A gas spring that lifts a bed base needs a pivot on the base's 4 mm steel side bar, which has a 10 mm hole for it. Measured from the bar's face, the middle of the spring's eye must stand 16 mm out, so that the 22 mm cylinder clears the bar. The eye is 8 mm wide with an 8.1 mm bore, and turns a few degrees each time the bed opens. The spring pushes square to the pivot with up to 1.5 kN. The customer fits the spring at home and may have to replace it, so the eye must come off with a hand tool, while the pivot itself stays on the bar for good. Each bed has two, making 2,000 a year.

The pivot stays and the spring comes off, so one end is riveted and the other takes a screw. The stud is turned from C10C, a steel soft enough to upset, and zinc plated.

A 9.8 mm tail passes the bar and is headed to 15 mm behind it. An 18 mm collar, 12 mm long, sets the eye's distance and bears on the bar. The spring's 1,500 N x 16 mm then pulls the tail with about 2.7 kN over the collar's 9 mm radius, or 35 MPa.

The pin is 7.85 mm in diameter, for a running fit in the eye, and 8.3 mm long. The extra 0.3 mm keeps a washer under the end screw from clamping the eye. The M5 thread is 11 mm deep and runs past the pin's root, where the hollow section sees 1,500 x 4 / 39.7 mm³ = 151 MPa.

The part in OpenSCAD (millimetres):

```openscad
// Bar stud.

$fn = 96;

BASE_W = 1780;
GAS_X = 870;
GAS_EYE = 8;
BAR_T = 4;
TAIL_HOLE = 10;
SET_HEAD = [15, 3];
PIVOT_X = BASE_W / 2 - BAR_T;  // the bar's inner face, which the collar bears on; like GAS_X, measured from the middle of the bed
STUD_THREAD = [5, 0.8, 11, 14];

face = PIVOT_X;
grip = BAR_T;
tail_r = TAIL_HOLE / 2 - 0.1;
head = SET_HEAD[0] / 2;
high = SET_HEAD[1];

r = GAS_EYE / 2 - 0.075;
collar = face - GAS_X - GAS_EYE / 2;
end = collar + GAS_EYE + 0.3;
d = STUD_THREAD[0];
pitch = STUD_THREAD[1];
threaded = STUD_THREAD[2];
drilled = STUD_THREAD[3];

eps = 0.01;

difference() {
    // A round piece on z = 0 whose tail is upset to a head behind the plate
    rotate_extrude()
        polygon([
            [0, -grip - high], [head, -grip - high], [head, -grip], [tail_r, -grip],
            [tail_r, 0], [9, 0], [9, collar], [r, collar], [r, end], [0, end],
        ]);

    // A blind thread
    translate([0, 0, end - threaded])
        cylinder(d = d, h = threaded + eps);
    translate([0, 0, end - drilled])
        cylinder(d = d - pitch, h = drilled + eps);
}
```
